The lid of a round robot base forms the floor of a low gap through which a lidar looks out. It closes the base against dust and drips.

Datum: floor level on the robot's axis, y rearward.
- Steel plate below: top face 243 high, radius 224, with an opening of 130 x 70 (x by y) centred at (0, −105).
- Screw heads on the plate: 17.5 mm wide and 5.5 high at (±78, ±196), 10.5 mm wide and 3.3 high at (±131, ±40).
- Lid top: 253 high, radius 236. The side continues a cone that widens to radius 248 at 95 high, and ends just above skirts whose edge is 210 high at front and rear and about 240 at the sides.
- Posts, 56 mm, at (±160, ±60); a column, 39 mm, at (0, 90). All stand on the plate.
- Lidar on top at (0, −170), M3 into the plate at x ±30, cable below it.
- Two locating pins, M4 into the plate at (±54, −55).
- M4 threads for the lid itself at (±70, 150). A thin mat will cover the top.
- Docking camera's window: 73 x 18, at the front, 228 high.
- Hands may lean on it. 2,000 a year.

Lidar and pins must stand firmly on the steel plate, not on a flexing lid. The cover therefore has bosses 7 mm tall that rest on the plate, and their screws clamp straight through. Two more bosses hold the lid itself with countersunk screws, which the mat hides.

It is moulded in ABS with a 3 mm wall and drawn upward; the cone helps it out of the mould. Only the window at the front needs a slide. Its rim has a 1.5 mm bevel.

Under the flat top runs a ring rib of 126 mm radius, ending 0.5 mm above the plate. When a hand leans on the lid, the rib touches down and carries the load. At the front, though, the ring crosses the plate's opening, and over a span of 130 mm it has nothing to land on. A second rib therefore runs round that opening, 140 x 80 mm and centred on it, and also ends 0.5 mm above the plate. It lands on the steel 5 mm outside the opening's edge.

Holes of 57.5 and 40.5 mm leave 0.75 mm around posts and column. The top edge is rounded to 6 mm. The lower edge follows the skirts' curve, 0.3 mm above it.

CAD program (build123d, mm):

```python
"""Base cover."""

import math
from build123d import *

WALL = 3
SEAM = 0.6
DRAFT = 1
FAR = 300
HEM_Z, HEM_R = 28, 244
CREASE_Z, CREASE_R = 95, 248
BASE_Z, BASE_R, BASE_EDGE_R = 253, 236, 6
STRIP_Z, STRIP_H, STRIP_ARC_R = 199, 15, 1100
DOCK_WINDOW_W, DOCK_WINDOW_H, DOCK_WINDOW_Z, DOCK_BEVEL = 73, 18, 228, 1.5
POST_D, POST_X, POST_Y = 56, 160, 60
PIN_X = 54
PIN_Y = -55
COLUMN_D, COLUMN_Y = 39, 90
LIDAR_Y = -170
LIDAR_EAR_X = 30
CLEAR = {3: 3.4, 4: 4.5, 5: 5.5, 6: 6.6, 8: 9, 10: 11}  # ISO 273, medium
COVER_SCREW = (70, 150)
LIDAR_WIRE_D = 16
PLATE_Z = 239
PLATE_T = 4
PLATE_TOP = PLATE_Z + PLATE_T
OPENING_W, OPENING_L, OPENING_Y = 130, 70, -105  # in the steel plate
SIDES = (-1, 1)
CORNERS = [(sx, sy) for sx in SIDES for sy in SIDES]


def slope(degrees):
    return math.tan(math.radians(degrees))


def four(x, y):
    return [(sx * x, sy * y) for sx, sy in CORNERS]


def pair(x, y):
    return [(sx * x, y) for sx in SIDES]


def level(z):
    return Plane.XY.offset(z)


def across(y):
    """The upright plane at y: its axes are the product's X and Z, its normal points to -Y."""
    return Plane.XZ.offset(-y)


def rounds(plane, spots, d, length, draft=0):
    """Round bosses or holes that stand on a plane; draft widens them."""
    way, far_d = plane.z_dir * math.copysign(1, length), d + 2 * abs(length) * slope(draft)
    seats = [Plane(plane.from_local_coords(spot), x_dir=plane.x_dir, z_dir=way) for spot in spots]
    return [Solid.make_cone(d / 2, far_d / 2, abs(length), seat) if draft else Solid.make_cylinder(d / 2, abs(length), seat) for seat in seats]


def holes(plane, spots, d, depth, draft=0):
    add(rounds(plane, spots, d, depth, draft), mode=Mode.SUBTRACT)


def turned(*profile):
    """A body of revolution about Z through (radius, z) points."""
    return Solid.revolve(Face(Wire.make_polygon([(r, 0, z) for r, z in profile])), 360, Axis.Z)


def drafted(outline, plane, length, draft, grow=0):
    """outline(grow) drawn from a plane over a length; draft widens it."""
    ends = ((plane, grow), (plane.offset(length), grow + abs(length) * slope(draft)))
    return Solid.make_loft([outline(g).face().outer_wire().moved(p.location) for p, g in ends], ruled=True)


def oblong(width, height, radius=None, at=(0, 0)):
    """A rounded rectangle, or without a radius a slot, as an outline that can grow."""
    def outline(grow):
        with BuildSketch() as sketch:
            with Locations(at):
                if radius:
                    RectangleRounded(width + 2 * grow, height + 2 * grow, radius + grow)
                else:
                    SlotOverall(width + 2 * grow, height + 2 * grow)
        return sketch.sketch
    return outline


def base_r(z):
    z1, r1 = (BASE_Z, BASE_R) if z > CREASE_Z else (HEM_Z, HEM_R)
    return CREASE_R + (r1 - CREASE_R) * (z - CREASE_Z) / (z1 - CREASE_Z)


def base_body(inset, low=0, high=FAR):
    zs = [low, *[CREASE_Z] * (low < CREASE_Z), high]
    return turned((0, low), *[(base_r(z) - inset, z) for z in zs], (0, high))


def smile(z):
    """All that lies above the skirts' curve: at z on the robot's axis, 1 degree down toward front and rear, and rising to the sides."""
    centre, drop = STRIP_Z + STRIP_ARC_R, FAR * slope(DRAFT)
    radius = centre - z
    section = [(-FAR, 0), (-FAR, radius + drop), (0, radius), (FAR, radius + drop), (FAR, 0)]
    return Solid.revolve(Face(Wire.make_polygon([(0, y, centre + r) for y, r in section])), 360, Axis((0, 0, centre), (0, 1, 0)))


DOCK_OUTLINE = oblong(DOCK_WINDOW_W, DOCK_WINDOW_H, at=(0, DOCK_WINDOW_Z))


def cover_body(inset):
    body = base_body(inset, CREASE_Z, BASE_Z - inset).rotate(Axis.Z, 45)
    return body.fillet(BASE_EDGE_R - inset, body.edges().filter_by(GeomType.CIRCLE).sort_by(Axis.Z)[-1:])


def dock_opening(grow, draft=DRAFT):
    return drafted(DOCK_OUTLINE, across(12 - BASE_R), FAR / 2, draft, grow)


COVER_BOSSES = ((pair(PIN_X, PIN_Y), CLEAR[5]), (pair(LIDAR_EAR_X, LIDAR_Y), CLEAR[3] + 0.8), (pair(*COVER_SCREW), CLEAR[4]))

under = BASE_Z - WALL
with BuildPart() as part:
    add(cover_body(0))
    add(cover_body(WALL), mode=Mode.SUBTRACT)
    add(smile(STRIP_Z + STRIP_H + SEAM / 2), mode=Mode.INTERSECT)
    add(dock_opening(0), mode=Mode.SUBTRACT)
    skin = part.faces().sort_by_distance((FAR, -FAR, BASE_Z - 2 * BASE_EDGE_R))[0]
    chamfer(skin.inner_wires()[0].edges(), DOCK_BEVEL)
    # Bosses stand on the steel plate; a ring rib and a rib round the plate's opening end 0.5 above it
    add(turned((125.4, PLATE_TOP + 0.5), (126.6, PLATE_TOP + 0.5), (126.9, under), (125.1, under)))
    rib, foot, rise = oblong(OPENING_W + 10, OPENING_L + 10, 5, (0, OPENING_Y)), level(PLATE_TOP + 0.5), under - PLATE_TOP - 0.5
    add(drafted(rib, foot, rise, DRAFT, 0.6) - drafted(rib, foot, rise, -DRAFT, -0.6))
    for spots, d in COVER_BOSSES:
        add(rounds(level(PLATE_TOP), spots, d + 4, under - PLATE_TOP, DRAFT))
        holes(level(PLATE_TOP), spots, d, BASE_Z - PLATE_TOP)
    holes(level(BASE_Z), pair(*COVER_SCREW), 9.4, -2.6, -45)
    holes(level(under), four(POST_X, POST_Y), POST_D + 1.5, WALL)
    holes(level(under), [(0, COLUMN_Y)], COLUMN_D + 1.5, WALL)
    holes(level(under), [(0, LIDAR_Y)], LIDAR_WIRE_D, WALL)

result = part.part
```
